A robot vacuum cleaner rests its nose on one swivelling caster. Please design the wheel that runs in it.

It turns on a fixed stainless pin of 3 mm, 12 mm above the floor and 6.5 mm behind the swivel's axis. The fork's cheeks are 14.6 mm apart at the pin; within 3.8 mm of the pin's centre they are recessed to 15.5 mm. The fork's roof is 25.2 mm above the floor.

In use it carries about 3 N and rolls at 0.3 m/s, some 240 rpm. If the robot is set down nose first, it takes the full 35 N. It must swivel easily on carpet and hard floors, leave no marks, and run among hair and dust without grease. Quantity: 100,000 a year.

The pin's height sets the radius at 12 mm. I make the wheel 14 mm wide, which leaves 0.3 mm to each cheek and sinks little into carpet. The tread is crowned, from 12 mm in the middle to 10.6 mm at the edges, so on a hard floor it touches on a narrow line and twists easily when the caster swivels.

PA6 runs dry on a steel pin. Even if only 5 mm of the bore's length bears, the 35 N knock puts 35 / (3 × 5) = 2.3 MPa on it. The bore is 3.2 mm in the middle and opens to 3.34 at both ends, which is its draft, since the mould parts in the middle.

A solid wheel would sink as it cools. I core both sides down to a 2 mm web, with a thin hub and rim. The pin gate is on the hub's end, where its scar turns in the cheek's recess.

The model, in build123d:

```python
"""Caster wheel, drawn lying on its side: the pin's axis is z, and the origin is the wheel's centre, 12 above the floor in use."""

from build123d import *

CASTER_R = 12
CASTER_W = 14

w = CASTER_W / 2
with BuildPart() as wheel:
    with BuildSketch(Plane.XZ):
        with BuildLine():
            ThreePointArc((CASTER_R - 1.4, -w), (CASTER_R, 0), (CASTER_R - 1.4, w))
            Polyline((CASTER_R - 1.4, w), (CASTER_R - 2.8, w), (CASTER_R - 3, 1), (3.4, 1), (3.2, w), (1.67, w), (1.6, 0), (1.67, -w), (3.2, -w), (3.4, -1),
                     (CASTER_R - 3, -1), (CASTER_R - 2.8, -w), (CASTER_R - 1.4, -w))
        make_face()
    revolve(axis=Axis.Z)

result = wheel.part
```
